- Four of these hold down the long cover of a pneumatic slide, one at each corner: 2000 a year.
- Datum: the axis of an M3 pan-head screw, with z = 0 on the shoulder it screws into and y pointing outward.
- The cover's foot lies on that shoulder. It is 1.5 mm thick and ends at y = −6, its edges rounded by 0.4 mm; above it the cover's side wall stands at y = −7.5, and a 0.4 mm fillet fills the corner between them.
- The shoulder ends at y = +5. Along the slide it reaches 4.5 mm outward from the screw and 5.5 mm inward.
- A tool plate may pass at z = 7; the screw head needs 2.4 mm of height.
- The screw is tightened to 0.3 N·m, about 500 N.
- A hand leaning on the cover adds about 130 N to the force at the foot.
- Indoor use, handled whenever the cover comes off.

The clamp must press on the cover's foot, not just trap it, so I make it a small lever. It stands on a 1.5 mm wide heel at the outer edge, and its toe rests on the foot. Between them the underside is raised 0.3 mm so that it cannot sit flat on the shoulder. With the heel 3.9 mm and the foot 6.7 mm from the screw, 500 N gives 500 × 3.9/10.6 = about 180 N at the foot.

The leaning hand raises that to 310 N. The weakest section is at the 3.4 mm hole, 5.6 mm wide and 3.7 mm thick: 310 × 6.7 / (5.6 × 3.7²/6) = about 163 MPa, and the broken edges make it 166 MPa. 6061-T6 carries this.

The piece is 12 × 9 × 4 mm. With its screw head it reaches z = 6.4, below the tool plate. The profile is two steps in one face, so it is sawn from flat bar, then stepped, chamfered at the toe and drilled in one set-up. Tumbling breaks the other edges.

A sharp lower edge on the toe would cut about 0.14 mm into the fillet beside the foot, and the toe couldn't lie flat. That edge therefore has a 0.5 mm chamfer: the toe bears from y = −6.9 to −6.4, where the rounding of the foot's edge begins, and is clear of the fillet, which ends at y = −7.1. Fingers meet the other edges whenever the cover comes off, so these and the hole's rims are broken by 0.2 mm. That leaves the heel 1.1 mm to stand on, still centred 3.9 mm from the screw.

CAD program (CadQuery, mm):

```python
"""Cover clamp. Its screw on the z axis, its heel toward +y."""

import cadquery as cq

BREAK = 0.3  # gap between the foot's edge and the clamp's step
CLEAR = {3: 3.4, 4: 4.5}
COVER_W = 72
FOOT_W = 75
FOOT_T = 1.5
CLAMP_L, CLAMP_W, CLAMP_T, CLAMP_GAP = 12, 9, 4, 0.1
CLAMP_HEEL, CLAMP_LIFT = 1.5, 0.3  # it stands on its heel and presses the cover's foot with 180 N; the leaning hand makes that 310 N and 165 MPa
CLAMP_CHAMFER, CLAMP_EDGE = 0.5, 0.2  # the toe's lower edge clears the fillet beside the cover's foot; the other edges are broken for the fingers
CLAMP_SCREW_Y = 43.5
CLAMP_TOE_Y = COVER_W / 2 + CLAMP_GAP - CLAMP_SCREW_Y
CLAMP_HEEL_Y = CLAMP_TOE_Y + CLAMP_L
CLAMP_STEP_Y = FOOT_W / 2 + BREAK - CLAMP_SCREW_Y

heel = CLAMP_HEEL_Y - CLAMP_HEEL
clamp = (
    cq.Workplane("YZ")
    .polyline([
        (CLAMP_HEEL_Y, 0), (CLAMP_HEEL_Y, CLAMP_T), (CLAMP_TOE_Y, CLAMP_T), (CLAMP_TOE_Y, FOOT_T + CLAMP_CHAMFER),
        (CLAMP_TOE_Y + CLAMP_CHAMFER, FOOT_T), (CLAMP_STEP_Y, FOOT_T), (CLAMP_STEP_Y, CLAMP_LIFT),
        (heel, CLAMP_LIFT), (heel, 0),
    ])
    .close()
    .extrude(CLAMP_W / 2, both=True)
    # the heel's and the top's long edges, then the step's
    .edges("|X and (<Z or >Z)")
    .chamfer(CLAMP_EDGE)
    .edges(cq.selectors.NearestToPointSelector((0, CLAMP_STEP_Y, CLAMP_LIFT)))
    .chamfer(CLAMP_EDGE)
    .faces(">Z")
    .workplane(origin=(0, 0, 0))
    .hole(CLEAR[3])
    .edges("<X or >X or %CIRCLE")
    .chamfer(CLAMP_EDGE)
)

result = clamp
```
